- Front end of a robot's forearm: holds the tilting wrist between two cheeks and houses its two motors. 200 a year.
- Datum: middle of the tilt axis; x forward, y left along the axis.
- Behind: forearm collar at x −868, 282 across, bore 224, with 24 screw holes of 9 on 264.
- Wrist: barrel 200 across, from y 116 to −102. It tilts ±120°, and its nose, 196 across, must swing in from above and below.
- Left: pivot sleeve 80 across, its flange at y 139, with six M6 on 102. Right: reducer, pilot 158, flange at y −125, with sixteen M8 on 174.
- Motors, 100 square, lie across at x −332 (from the left) and −223 (from the right). Each stands on a plate with four M6, and a cam on one M6 tensions its belt.
- Covers shut both outer faces over belts and motors, each on six M5. A plate on the fork's rear end, with six M5 on 208, shuts the inside off from the open forearm.
- Loads: 2 kN and 350 N m of weight at the tilt axis, where the reducer turns the wrist with 900 N m, 2000 at its peak; 6 kN m at the collar in an emergency stop.
- Mass here costs payload. Inside must stay dry in wash water.

A tube that turns into a box and then two cheeks is one cored casting. Sand suits 200 a year, and A356 keeps it light.

The cheeks are 20.5 thick and stand 2.5 clear of the barrel. That thickness carries the M8 threads of the reducer right through. They open into the wet gap, so their screws go in with thread locker, which seals them. The reducer's peak of 2000 N m, all in the right cheek, bends it with 13 MPa. The slot's root lies 154 behind the axis in the middle and about 200 at top and bottom, where the nose swings in.

The motor room is 216 high outside, with walls of 10 above and below and 17 at the sides. A window of 108 × 118 in each face lets a motor in, and the two are staggered along the fork.

The neck is round, 232 across behind, with a 10 wall: 6 kN m there gives 16 MPa. A blend of R20 leads it into the box.

The rear flange is 26 thick. Its M8 threads are 18.5 deep, so the screws engage by two diameters, which aluminium needs. A spigot 8 long centres the joint, and a pressed-in pin clocks it.

The part in CadQuery (millimetres):

```python
"""Fork."""

import math
import cadquery as cq

FOREARM_LENGTH = 1700
PITCH = {3: 0.5, 4: 0.7, 5: 0.8, 6: 1, 8: 1.25, 10: 1.5, 12: 1.75, 16: 2}
STOCK, REAMING = 3, 0.3  # on the machined faces of castings; left for a reamer
LEAD_IN = 1
PLAY = 0.04
SLIDING = 0.02
RING_GROOVE = (4, 2.4)
DOWEL = {8: 20, 12: 30}  # stepped diamond pins, shank's diameter and whole length; one clocks each bolted joint of the axes, and leaves the centring to its pilot
ZERO_SLOT = (28, 12, 4.5)
ZERO_NOTCH = 7
J5_ZERO = (-30, -103, -124)
# bolts and dowels: count, pitch circle's diameter, size, start angle
REDUCER_PILOT, REDUCER_FLANGE_FROM = 158, 26
REDUCER_CASE_BOLTS, REDUCER_CASE_DOWEL = (16, 174, 8, 11.25), (1, 174, 8, 0)
COLLAR_R, COLLAR_X, COLLAR_THICK, COLLAR_SPIGOT = 141, 832, 22, 224
FORK_FLANGE, COLLAR_THREAD, COLLAR_DRILLED = 26, 18.5, 21
NECK_BORE = 192
SPIGOT_LENGTH = 8
COLLAR_BOLTS, COLLAR_DOWEL, BULKHEAD_BOLTS = (24, 264, 8, 7.5), (1, 264, 8, 0), (6, 208, 5, 0)
FORK_R, FORK_REAR, FORK_CORNER, FORK_WALL, CHEEK, CHEEK_GAP = 108, -402, 70, 10, 20.5, 2.5
NECK_R, NECK_ROOT_R, NECK_BLEND, FAR_COVER_REAR = 107, 116, 20, -322
J5_BELT_CENTRES, J6_BELT_CENTRES = 223.07, 332  # HTD 8M
PLATE_EDGE = 54
PLATE_SCREWS = [(x, y) for x in (-6, 34) for y in (-68, 68)]
MOUNT_EDGE = 64
CAM_D = 28
CAM_THROW = 4
NEAR_POSTS = [(x, y) for x, high in ((52, 58), (-120, 72), (-255, 72)) for y in (-high, high)]
FAR_POSTS = [(x, y) for x, high in ((-84, 72), (-140, 72), (-299, 40)) for y in (-high, high)]
BARREL_LEFT = 116
BARREL_RIGHT = 102
J5_SEAT = -99
TRUNNION_D = 80
TRUNNION_BOLTS = (6, 102, 6, 0)
TRUNNION_BORE, CHEEK_THREAD = TRUNNION_D + SLIDING, 13.5
AXES = {"+X": (1, 0, 0), "-X": (-1, 0, 0), "+Y": (0, 1, 0), "-Y": (0, -1, 0), "+Z": (0, 0, 1), "-Z": (0, 0, -1)}


def facing(way, x=0, y=0, z=0):
    """The face at that point which looks that way."""
    return cq.Plane((x, y, z), (0, 1, 0) if "X" in way else (1, 0, 0), AXES[way])


def shifted(face, x=0, y=0, z=0):
    """The face moved along its own axes."""
    return cq.Plane(face.toWorldCoords((x, y, z)), face.xDir, face.zDir)


def polar(r, angle):
    return r * math.cos(math.radians(angle)), r * math.sin(math.radians(angle))


def ring(bolts):
    count, pcd, _, start = bolts
    return [polar(pcd / 2, start + 360 * k / count) for k in range(count)]


def corners(points):
    """A closed outline as (start, middle or None, end) for each corner; a third number rounds it, or chamfers it if negative."""
    out = []
    for before, here, after in zip([points[-1], *points[:-1]], points, [*points[1:], points[0]]):
        at, size = cq.Vector(*here[:2]), here[2] if len(here) > 2 else 0
        a, b = ((cq.Vector(*p[:2]) - at).normalized() for p in (before, after))
        half = a.getAngle(b) / 2
        leg = size / math.tan(half) if size > 0 else -size
        middle = (at + (a + b).normalized() * (size * (1 / math.sin(half) - 1))).toTuple()[:2] if size > 0 else None
        out.append(((at + a * leg).toTuple()[:2], middle, (at + b * leg).toTuple()[:2]))
    return out


def outline(face, points):
    """Such an outline, drawn on a face."""
    turns = corners(points)
    here = turns[0][0]
    sketch = cq.Workplane(face).moveTo(*here)
    for start, middle, end in turns:
        if math.dist(here, start) > 1e-6:
            sketch = sketch.lineTo(*start)
        if math.dist(start, end) > 1e-6:
            sketch = sketch.lineTo(*end) if middle is None else sketch.threePointArc(middle, end)
        here = end
    return sketch.close()


def oblong(long, wide, r):
    return [(x * long / 2, y * wide / 2, r) for x, y in ((1, 1), (-1, 1), (-1, -1), (1, -1))]


def turned(profile, at):
    """Revolves (radius, height) about the normal of a face."""
    return outline(cq.Plane(at.origin, at.xDir, at.yDir * -1), profile).revolve(360, (0, 0), (0, 1))


def side_slab(points, y0, y1):
    """An outline in (x, z), from y0 to y1."""
    return outline(facing("-Y", y=y0), points).extrude(y0 - y1)


def plan_slab(points, z0, z1):
    """An outline in (x, y), from z0 to z1."""
    return outline(facing("+Z", z=z0), points).extrude(z1 - z0)


def seat(face, d, depth, lead=LEAD_IN):
    """A bore with its lead-in."""
    return turned([(0, 0), (d / 2 + lead, 0), (d / 2, -lead), (d / 2, -depth), (0, -depth)], face)


def holes(face, points, d, depth):
    return cq.Workplane(face).pushPoints(points).circle(d / 2).extrude(-depth)


def spigot(bore):
    """The male part of a pilot."""
    return bore - PLAY


def drill_depth(size, depth):
    """How deep the full diameter goes under a thread."""
    return depth + 3 * PITCH[size]


def tapped(face, points, size, depth, drilled=None):
    """Blind threads, in holes of the tap drill."""
    drill = holes(face, points, size - PITCH[size], drilled or drill_depth(size, depth))
    return drill.union(holes(face, points, size, depth))


def pin_depth(d):
    return DOWEL[d] / 2 + 2


def pin_floor(d):
    return pin_depth(d) + 1


def pin_holes(face, dowel):
    """Reamed, in holes of the drill that goes before."""
    d = dowel[2]
    return holes(face, ring(dowel), d - REAMING, pin_floor(d)).union(holes(face, ring(dowel), d, pin_depth(d)))


FORK_END = COLLAR_X - FOREARM_LENGTH
FORK_COLLAR = facing("-X", x=FORK_END)
NEAR_Y, FAR_Y = BARREL_LEFT + CHEEK_GAP + CHEEK, -BARREL_RIGHT - CHEEK_GAP - CHEEK
NEAR_FACE, FAR_FACE = facing("+Y", y=NEAR_Y), facing("-Y", y=FAR_Y)
J5_MOTOR_X, J6_MOTOR_X = -J5_BELT_CENTRES, -J6_BELT_CENTRES
MOTOR_WINDOW = (108, 118)
FORK_PADS = [(facing("-Z", -298, 0, -FORK_R - 8), (32, 80), 28), (facing("-Z", -690, 0, -NECK_ROOT_R - 6), (40, 56), 16)]  # face, size, half the holes' pitch
J5_OUTPUT, SPIGOT_END = facing("-Y", y=J5_SEAT), shifted(FORK_COLLAR, z=SPIGOT_LENGTH)
FORK_PINS = [(shifted(J5_OUTPUT, z=REDUCER_FLANGE_FROM), REDUCER_CASE_DOWEL), (FORK_COLLAR, COLLAR_DOWEL)]
FORK_MARK = cq.Plane((*J5_ZERO[:2], -FORK_R), (0, 1, 0), (0, 0, -1))
CAM_SCREWS = [(face, (x + CAM_D / 2, CAM_THROW)) for face, x in ((FAR_FACE, J5_MOTOR_X + MOUNT_EDGE), (NEAR_FACE, J6_MOTOR_X + PLATE_EDGE))]


def cheek_outline(rear):
    r, corner = FORK_R, FORK_CORNER
    return [(r, r, r), (rear, r, corner), (rear, -r, corner), (r, -r, r)]


def fork_slot():
    """Between the cheeks, deeper toward top and bottom, where the wrist's nose swings in."""
    levels = [(-FORK_R - 6, -202, 2.2), (-52, -157, 1), (0, -154, 0), (52, -157, 1), (FORK_R + 6, -202, 2.2)]
    left, right = NEAR_Y - CHEEK, FAR_Y + CHEEK
    plans = [outline(facing("+Z", z=z), [(FORK_R + 20, left + draft), (root, left + draft, 32), (root, right - draft, 32), (FORK_R + 20, right - draft)]) for z, root, draft in levels]
    return cq.Workplane(obj=cq.Solid.makeLoft([plan.val() for plan in plans], True))


def fork_outside():
    cheeks = (
        side_slab(cheek_outline(FORK_REAR), FAR_Y - STOCK, NEAR_Y + STOCK)
        .cut(plan_slab([(FAR_COVER_REAR + 2, FAR_Y - 5), (FORK_REAR - 10, -76), (FORK_REAR - 10, FAR_Y - 5)], -FORK_R - 5, FORK_R + 5))
        .cut(fork_slot())
    )
    neck = turned([(0, SPIGOT_LENGTH + STOCK), (COLLAR_SPIGOT / 2 + STOCK, SPIGOT_LENGTH + STOCK), (COLLAR_SPIGOT / 2 + STOCK, STOCK), (COLLAR_R, STOCK), (COLLAR_R, -FORK_FLANGE + 4, 5), (COLLAR_R - 9, -FORK_FLANGE),
                   (COLLAR_R - 12, -COLLAR_THICK - 12, 4), (NECK_ROOT_R, -COLLAR_THICK - 14, 10), (NECK_R + 1, FORK_END - FORK_REAR + 2 * NECK_BLEND), (NECK_R, FORK_END - FORK_REAR - 20),
                   (NECK_R - 5, FORK_END - FORK_REAR - 85), (0, FORK_END - FORK_REAR - 85)], FORK_COLLAR)

    def at_joint(edge):
        """Whether an edge lies on both the cheeks and the neck."""
        middle = cq.Vertex.makeVertex(*edge.positionAt(0.5).toTuple())
        return all(middle.distance(piece.val()) < 0.01 for piece in (cheeks, neck))

    body = cheeks.union(neck).edges().filter(at_joint).fillet(NECK_BLEND)
    for face, size, _ in FORK_PADS:
        inward = cq.Plane(face.origin, face.xDir, face.zDir * -1)
        body = body.union(outline(inward, oblong(*size, 6)).extrude(18, taper=-8))
    return body


def fork_room():
    """The tube's bore and the motor room with its two windows."""
    room = (
        side_slab([(-204, FORK_R - FORK_WALL, 6), (FORK_REAR + FORK_WALL, FORK_R - FORK_WALL, 60), (FORK_REAR + FORK_WALL, FORK_WALL - FORK_R, 60), (-204, FORK_WALL - FORK_R, 6), (-167, -54, 6), (-167, 54, 6)], FAR_Y + 17, NEAR_Y - 17)
        .cut(plan_slab([(FAR_COVER_REAR - 12, -109), (FORK_REAR + 4, -72), (FORK_REAR + 4, -109)], -FORK_R, FORK_R))
        .union(turned([(0, 70), (NECK_BORE / 2, 70), (NECK_BORE / 2, -30), (NECK_ROOT_R - FORK_WALL, -60), (NECK_R - FORK_WALL, FORK_END - FORK_REAR + 20),
                       (NECK_R - FORK_WALL - 22, FORK_END - FORK_REAR - 20), (0, FORK_END - FORK_REAR - 20)], FORK_COLLAR))
    )
    for face, x in ((NEAR_FACE, J6_MOTOR_X), (FAR_FACE, J5_MOTOR_X)):
        room = room.union(outline(shifted(face, x, 0, 40), oblong(*MOTOR_WINDOW, 12)).extrude(-70))
    return room


def plate_screws(x):
    return [(x + dx, y) for dx, y in PLATE_SCREWS]


fork = fork_outside().cut(fork_room())
fork = fork.cut(turned([(0, SPIGOT_LENGTH), (spigot(COLLAR_SPIGOT) / 2, SPIGOT_LENGTH, -LEAD_IN), (spigot(COLLAR_SPIGOT) / 2, 0), (COLLAR_R + 2, 0), (COLLAR_R + 2, 14), (0, 14)], FORK_COLLAR))
fork = fork.cut(tapped(FORK_COLLAR, ring(COLLAR_BOLTS), 8, COLLAR_THREAD, drilled=COLLAR_DRILLED))
for y, beyond in ((NEAR_Y, 10), (FAR_Y, -10)):
    stock = cq.Workplane("XY", origin=((FORK_REAR + FORK_R) / 2, y + beyond / 2, 0)).box(FORK_R - FORK_REAR + 10, abs(beyond), 2 * FORK_R + 10)
    fork = fork.cut(stock)
fork = (
    fork.cut(holes(NEAR_FACE, [(0, 0)], TRUNNION_D + 2 * RING_GROOVE[0], RING_GROOVE[1]))
    .cut(seat(shifted(NEAR_FACE, z=-RING_GROOVE[1]), TRUNNION_BORE, 25, LEAD_IN / 2))
    .cut(seat(FAR_FACE, REDUCER_PILOT, 25))
    .cut(tapped(NEAR_FACE, ring(TRUNNION_BOLTS), 6, CHEEK_THREAD))
    .cut(holes(FAR_FACE, ring(REDUCER_CASE_BOLTS), 8, CHEEK + 1))
    .cut(tapped(SPIGOT_END, ring(BULKHEAD_BOLTS), 5, 13))
)
for face, point in CAM_SCREWS:
    fork = fork.cut(tapped(face, [point], 6, 16))
for face, dowel in FORK_PINS:
    fork = fork.cut(pin_holes(face, dowel))
for face, x, posts in ((NEAR_FACE, J6_MOTOR_X, NEAR_POSTS), (FAR_FACE, J5_MOTOR_X, FAR_POSTS)):
    fork = fork.cut(holes(face, plate_screws(x), 6, 20)).cut(tapped(face, posts, 5, 10))
for face, _, y in FORK_PADS:
    fork = fork.cut(tapped(face, [(0, -y), (0, y)], 8, 9))
fork = fork.cut(outline(FORK_MARK, oblong(*ZERO_SLOT)).extrude(-ZERO_NOTCH))

result = fork
```
